- Secures a mains breaker in its off position, and moves clear again with a screwdriver.
- Datum: the lower of two M3 threads in a flat panel; x right, z up. The second thread is at z 10. Screw washers are 6.2 mm across.
- Handle: 7.2 mm wide, 4 mm thick, pivot at x 13.1, z 10.6, 1.5 mm behind the panel face, with a round hub 10 mm across. Off, it points 30° below straight out; it lifts 60° to close. A second handle, 19 mm to the right, is tied to it.
- A 14.5 mm round boss at the pivot stands 2 mm off the panel. A screw head at x 13.1, z 26 stands 3.4 mm off.
- Case edges: x −7 and z 32.
- Knock to resist: 30 N upwards at the handle's tip, 15 mm from its pivot.
- Clean indoor air. 1,000 a year, without press dies.

A tongue across the first handle's path is enough, since the tie holds the second. The guard is laser cut from 1 mm DC01 steel, bent and powder coated.

- **Travel:** a 3.4 mm wide slot, 21.1 mm long, gives 8 mm of slide on the two screws. Down, the tongue's edge lies about 1.3 mm above the off handle. Up, it clears the closed handle by about 2 mm.
- **Joggle:** the sheet steps out 4 mm, which passes the 3.4 mm screw head with 0.6 mm to spare, and the handle's hub, 3.5 mm off the panel, with 0.5 mm. The step fits between the screw washers, which end at x 3.1, and the boss, which starts at x 5.9.
- **Width:** below the tongue the guard stops at x 9, 0.5 mm short of the handle's side.
- **Holding force:** the handle meets the tongue about 5.5 mm from its pivot, so the knock becomes 30 × 15 / 5.5 = 82 N. At a friction of 0.15, each screw must clamp with 82 / (2 × 0.15) = 273 N, which an M3 screw gives easily.

The model, in CadQuery:

```python
"""Breaker guard. Slides down over the handle's way; the origin is its lower screw.

Drawn in its upper place, with y up (the brief's z) and z out of the panel.
"""

import cadquery as cq

M3_CLEAR = 3.4
GUARD_SCREWS, GUARD_TRAVEL, GUARD_RISE = [(7, 77.7), (7, 87.7)], 8, 4
PLATE_T = 1

t, joggle, foot, length = PLATE_T, 4.3, -7.7, 34.8
r = t / 2  # inner bend radius

# Section of the sheet, bent square up the joggle
guard = (
    cq.Workplane("XZ", origin=(0, foot, 0))
    .moveTo(-4.4, 0)
    .lineTo(joggle - t / 2 - r, 0)
    .tangentArcPoint((r + t, r + t))
    .lineTo(joggle + t / 2, GUARD_RISE - r)
    .tangentArcPoint((r, r))
    .lineTo(24, GUARD_RISE)
    .lineTo(24, GUARD_RISE + t)
    .lineTo(joggle + t / 2 + r, GUARD_RISE + t)
    .tangentArcPoint((-r - t, -r - t))
    .lineTo(joggle - t / 2, t + r)
    .tangentArcPoint((-r, -r))
    .lineTo(-4.4, t)
    .close()
    .extrude(-length)
)

slot = GUARD_SCREWS[1][1] - GUARD_SCREWS[0][1] + GUARD_TRAVEL
outline = (
    cq.Workplane("XY")
    .polyline([(-4.4, foot), (9, foot), (9, 19), (24, 19), (24, foot + length), (-4.4, foot + length)])
    .close()
    .extrude(GUARD_RISE + t)
    # every corner but the inner one
    .edges("|Z")
    .edges("<X or >X or <Y")
    .chamfer(1)
)
screw_slot = (
    cq.Workplane("XY")
    .center(0, slot / 2)
    .slot2D(slot + 3.1, M3_CLEAR, 90)
    .extrude(GUARD_RISE + t)
)

result = guard.intersect(outline.cut(screw_slot))
```
